Over the rocking front axle of a robot vehicle, the steel frame needs a top that takes the axle's two centring springs and the front fixing of the equipment box. Positions are from the middle of the axle.

1. The top face lies 120 mm above the axle, level with the frame's side plates, which stand 268 mm apart.
2. Two upright steel plates, 6 mm thick and as wide as the frame, support it from below. Their outer faces are 35 mm before and behind the axle.
3. The springs stand directly over the axle, 85 mm to each side. Each pushes up with as much as 290 N through a seat that has an 8 mm peg.
4. Two rails lie on top, 120 mm to each side. An M6 screw from above holds each one, 45 mm behind the axle. There is no access for a nut.
5. Outdoor use; 40 a year.

A flat plate does all of this: 6 mm S235, 97 mm long and 267.8 mm wide, laser-cut and welded to the side plates and both uprights.

The thickness comes from the rail screws. Without room for a nut the thread must be in the plate, and 6 mm gives M6 six full turns. That is ample for the springs: 290 N in the middle of the 58 mm between the uprights makes 4.2 N m, or about 14 MPa over a strip of 60 mm less the peg's hole.

The plate's length follows from what it must reach. At the rear it ends 10 mm behind the screw centres, which leaves 7 mm of steel beside each thread. In front it passes the upright by 7 mm, room for a weld in the corner. The holes for the spring seats are 8.2 mm, so the pegs drop in and the springs keep them there.

The part in build123d (millimetres):

```python
"""Spring deck. x points forward and z up, from the ground midway between the vehicle's two axles; the middle of the front axle is at (308, 0, 160)."""

from build123d import *

SEAM = 0.1
PLATE = 6.0
AXLE_X = 308  # half the wheelbase
FRAME_Y = 140  # half the width
FRAME_TOP = 280
FRAME_IN = FRAME_Y - PLATE
BAY_X = (-122, 140)
BULKHEAD_X = (-240, BAY_X[0], BAY_X[1] + PLATE)  # front faces
BULKHEAD_SCREW = 27
RAIL_Y = 120
RAIL_SCREWS = (BULKHEAD_X[0] - BULKHEAD_SCREW, BULKHEAD_X[2] - BULKHEAD_SCREW, AXLE_X - 45)
FORK = 70
SPRING_Y = 85
DOWN = (Align.CENTER, Align.CENTER, Align.MAX)


def drilled(places, d, depth, lead=0.0):
    """Holes along -z of each place; on a curved face they begin by lead outside it."""
    with Locations(*[at * Pos(0, 0, lead) for at in places]):
        Cylinder(d / 2, depth + lead, align=DOWN, mode=Mode.SUBTRACT)


with BuildPart() as deck:
    with Locations((RAIL_SCREWS[2] - 10, 0, FRAME_TOP)):
        Box(AXLE_X + FORK / 2 + 17 - RAIL_SCREWS[2], 2 * (FRAME_IN - SEAM), PLATE, align=(Align.MIN, Align.CENTER, Align.MAX))
    drilled([Pos(AXLE_X, s * SPRING_Y, FRAME_TOP) for s in (-1, 1)], 8.2, PLATE)
    drilled([Pos(RAIL_SCREWS[2], s * RAIL_Y, FRAME_TOP) for s in (-1, 1)], 6, PLATE)

result = deck.part
```
